A sheet cover encloses the belt drive at the rear of a robot's reach module, and this guard closes its front end so that fingers can't reach the belts. Measure x from the cover's rear, y from the centre line and z from the floor pan's upper face. The cover is 121 mm wide inside, 113 mm high, and ends at x 242; the belts outside the bed end at x 200. A bed 70 mm wide leaves through the opening, its underside at z 33.5; the 7.5 mm between its top and the cover are shielded from ahead by a stop block, 8 mm in front of the cover's end. Two cables pass under the bed in a rubber grommet, 14 mm wide and 15 mm high, centred at y 6.5, its top against the bed. M5 screws rise through the thin pan at (139, ±20) and (217, ±27.5), and through plain spacers into the bed and the drive block behind it. The pan is flat to y ±57, where its sides begin to turn up. Gaps may be 4 mm at most. We need 300 a year.

Closing the opening takes an upright, and the pan's four screws offer a place to hold it. So the guard is an angle of 3 mm S235, laser cut, bent once and powder coated. Its foot lies under the spacers and takes all four screws, which also stiffens the thin pan.

The upright stands with its front at x 235, between the belts and the cover's end. It is 113 mm wide, so the foot clears the pan's bends and 4 mm stays open at each side, and it ends 1 mm under the cover's top.

A notch 72 mm wide, open at the top, lets the guard come up from below round the finished bed, with 1 mm at each flank and underneath. Above the bed it misses the 4 mm asked: the slot there is 7.5 mm high, and deeper over a groove 40 mm wide in the bed's top, where another belt runs. The guard comes up from below and can't close it. So the stop block, whose tongue fills the groove down to 2 mm over that belt, must become 20 mm longer to the rear, to x 230, with this tail only 5 mm high over the bed; that leaves 2.5 mm under the cover. Until then only distance guards the belts outside the bed: they lie 35 mm behind the slot, and ISO 13857 asks for 20 mm behind one of up to 8 mm. A smaller notch, 14 mm wide, holds the grommet, so the cables needn't be threaded through a closed hole.

The part in FreeCAD (millimetres):

```python
"""Baffle. x and y are the brief's; z = 0 is the pan's underside, 1.5 mm under the brief's datum. Its foot also stiffens the pan."""

import math

import FreeCAD as App
import Part
from FreeCAD import Vector

FRONT = Vector(1, 0, 0)
UP = Vector(0, 0, 1)


def pairs(us, vs):
    return [(u, v) for u in us for v in vs]


def about(middle, span):
    return middle - span / 2, middle + span / 2


def both(half):
    return -half, half


def shifted(pattern, du, dv):
    return [(u + du, v + dv) for u, v in pattern]


CLEAR = {3: 3.4, 4: 4.5, 5: 5.5, 6: 6.6, 8: 9, 10: 11, 12: 13.5}
SHEET = 1.5
COLUMN_TOP = 1060
OUTPUT_H = 52
OUTPUT_Z = COLUMN_TOP + OUTPUT_H
FLANGE_T = 28
SADDLE_T = 15
SADDLE_Z = OUTPUT_Z + FLANGE_T
BED_W = 70
BED_H = 72
BED_WALL = 15
BED_Z = SADDLE_Z + SADDLE_T + BED_H / 2
BED_Y = (BED_W - BED_WALL) / 2
COVER_REAR = -497
COVER_Z = 1120
COVER_H = 116
PAN_BED_SCREWS = pairs([-280], both(BED_Y))
PAN_BLOCK_SCREWS = pairs([-358], both(20))
PAN_SCREWS = PAN_BLOCK_SCREWS + PAN_BED_SCREWS
BAFFLE_X, BAFFLE_W, BAFFLE_T, BAFFLE_NOTCH = (125, 235), 113, 3, 14  # keeps fingers from the belts
LANE = 6.5
TRAY_Z = BED_Z - BED_H / 2


def block(x, y, z):
    return Part.makeBox(x[1] - x[0], y[1] - y[0], z[1] - z[0], Vector(x[0], y[0], z[0]))


def drilled(shape, pattern, level, d, depth):
    return shape.cut([Part.makeCylinder(d / 2, depth, Vector(x, y, level - depth)) for x, y in pattern])


def flange(corner, out, up, length, leg, t, r):
    """A right-angle bend and its leg. corner: the middle of its outside edge; out: the way from the web to that edge."""
    side = out.cross(up)
    start = corner - side * (length / 2)

    def at(u, v):
        return start + out * u + up * v

    def middle(radius):
        k = radius * math.sqrt(0.5)
        return at(-r - t + k, r + t - k)

    profile = Part.Wire([
        Part.Arc(at(-r - t, 0), middle(r + t), at(0, r + t)).toShape(),
        Part.LineSegment(at(0, r + t), at(0, leg)).toShape(),
        Part.LineSegment(at(0, leg), at(-t, leg)).toShape(),
        Part.LineSegment(at(-t, leg), at(-t, r + t)).toShape(),
        Part.Arc(at(-t, r + t), middle(r), at(-r - t, t)).toShape(),
        Part.LineSegment(at(-r - t, t), at(-r - t, 0)).toShape(),
    ])
    return Part.Face(profile).extrude(side * length)


(rear, front), bed = BAFFLE_X, TRAY_Z - COVER_Z
baffle = block((rear, front - 2 * BAFFLE_T), both(BAFFLE_W / 2), (SHEET, SHEET + BAFFLE_T))
baffle = baffle.fuse(flange(Vector(front, 0, SHEET), FRONT, UP, BAFFLE_W, COVER_H - 2 * SHEET - 1, t=BAFFLE_T, r=BAFFLE_T))
baffle = baffle.cut(block((front - BAFFLE_T, front), both(BED_W / 2 + 1), (bed - 1, COVER_H)))
baffle = baffle.cut(block((front - BAFFLE_T, front), about(LANE, BAFFLE_NOTCH), (bed - SADDLE_T, bed)))
baffle = drilled(baffle, shifted(PAN_SCREWS, -COVER_REAR, 0), SHEET + BAFFLE_T, CLEAR[5], BAFFLE_T)

result = baffle.removeSplitter()
Part.show(result)
```
